Please design the rubbing piece for the starboard nose of an underwater inspection vehicle. It meets piers and hulls first, and must soften the blow without scratching them.

It lies on a thin, backed plastic wall that is round in plan. At the bumper's mid height the wall's radius is 246.8 mm, and it leans 2 degrees, wider at the top. The wall has two 5.5 mm holes for M5, square to its face at that height: one 14 degrees inboard of straight ahead, one 19 degrees outboard. The wall is free for 30 mm above mid height and 40 mm below. Nothing may stand more than 30 mm off it.

Expect blows of 3 kN, sun, salt water and cold. No metal may touch what we hit. Quantity: 40 a year.

A blow can come from above, below or the side, so the bumper is a round bead that follows the nose, with domed ends and no edge to catch. EPDM stands sun and sea water, and pressing it in a simple mould gives the curved shape in one step.

The bead has a 17 mm radius and stands 22 mm off the wall. Its back is cut to the wall's radius and 2 degree lean, so it beds over a band about 32 mm high. Over its length of nearly 180 mm, a 3 kN blow spread along the back presses with roughly 0.6 MPa.

The two screw holes sit at the centres of the domed ends and hold the bead where it would peel first. They are drilled after moulding. Each has a 10 mm counterbore that leaves about 9 mm of rubber under the screw's head and keeps the head some 10 mm below the surface, out of reach of a hull. Fine seam lines are moulded into the surface.

CAD program (FreeCAD, mm):

```python
"""Starboard bumper."""

import FreeCAD as App
import Part
from FreeCAD import Vector
from math import cos, radians, sin, tan

X = Vector(1, 0, 0)
Y = Vector(0, 1, 0)
Z = Vector(0, 0, 1)
SIDES = (1, -1)  # port, starboard
HULL_RIM = 390
HULL_DRAFT = 2
NOSE_R = 248
BUMPER_R, BUMPER_Z, BUMPER_PROUD, BUMPER_ARC, BUMPER_SEAT = 17, 356, 22, (-14, 19), 9
STRIP_SEAM, CAP_SEAM, BUMPER_STRIP, BUMPER_CAP = 0.6, 0.8, 28, 2.5  # the seams' radii; degrees to each side of the middle strip, and from a screw to its end cap's seam
CLEAR = {3: 3.4, 4: 4.5, 5: 5.5, 6: 6.6, 8: 9, 10: 11}
POINT = tan(radians(31))  # height of a 118 degree drill's point over its radius


def section(points):
    """The half section of a turned shape, from (radius, z) points."""
    corners = [Vector(r, 0, z) for r, z in points]
    return Part.Face(Part.makePolygon(corners + corners[:1]))


def polar(r, angle, z=0):
    return Vector(r * cos(radians(angle)), r * sin(radians(angle)), z)


LEAN = radians(HULL_DRAFT)
BUMPER_BACK = (HULL_RIM - BUMPER_Z) * tan(LEAN)  # how far the draft has drawn the wall in at the bumpers' height
NOSE_WALL_R = NOSE_R - BUMPER_BACK


def bumper_hole(foot, out, proud):
    """A counterbored hole through a bumper, square to the hull's wall at foot. The screw's head beds into the drill's cone."""
    out = out * cos(LEAN) - Z * sin(LEAN)
    r, seat_r, seat = CLEAR[5] / 2, 10 / 2, proud - BUMPER_SEAT - 0.4
    room = section([
        (0, -0.5),
        (seat_r, -0.5),
        (seat_r, seat),
        (r, seat + POINT * (seat_r - r)),
        (r, proud + 0.5),
        (0, proud + 0.5),
    ]).revolve(Vector(), Z, 360)
    room.Placement = App.Placement(foot + out * proud, App.Rotation(Z, out * -1))
    return room


def bent_bar(r, z, radius, start, end, turn=0):
    """A round bar bent about the Z axis, between two angles. Its seam faces outward, or inward with a turn of 180."""
    disc = Part.Face(Part.Wire(Part.makeCircle(radius)))
    disc.Placement = App.Placement(
        polar(r, start, z),
        App.Rotation(Z, start) * App.Rotation(X, 90) * App.Rotation(Z, turn),
    )
    return disc.revolve(Vector(), Z, end - start)


def nose_bead(s):
    """A round bead along the lobe's nose, with domed ends, cut back to the hull's wall. The seams of its middle strip and end caps are moulded in."""
    r, (a, b) = NOSE_WALL_R + BUMPER_PROUD - BUMPER_R, sorted(s * v for v in BUMPER_ARC)
    bead = bent_bar(r, 0, BUMPER_R, a, b, turn=180)
    for angle, turn in ((a, 180), (b, 0)):
        dome = Part.makeSphere(BUMPER_R, Vector(), Z, -90, 90, 180)
        dome.Placement = App.Placement(polar(r, angle), App.Rotation(Z, angle + turn) * App.Rotation(Y, 90))
        bead = bead.fuse(dome)
    for k in SIDES:
        seam = polar(BUMPER_R, k * BUMPER_STRIP)
        bead = bead.cut(bent_bar(r + seam.x, seam.y, STRIP_SEAM, a + BUMPER_CAP, b - BUMPER_CAP))
    for angle in (a + BUMPER_CAP, b - BUMPER_CAP):
        ring = Part.makeTorus(BUMPER_R, CAP_SEAM)
        ring.Placement = App.Placement(polar(r, angle), App.Rotation(polar(-1, angle), Z, polar(1, angle + 90)))
        bead = bead.cut(ring)
    hull = Part.makeCone(NOSE_WALL_R - 30 * tan(LEAN), NOSE_WALL_R + 30 * tan(LEAN), 60, Vector(0, 0, -30))
    return bead.cut(hull.rotated(Vector(), Z, 180))


s = -1

bumper = nose_bead(s)
for a in BUMPER_ARC:
    bumper = bumper.cut(bumper_hole(polar(NOSE_WALL_R, s * a), polar(1, s * a), BUMPER_PROUD))

result = bumper
Part.show(result)
```
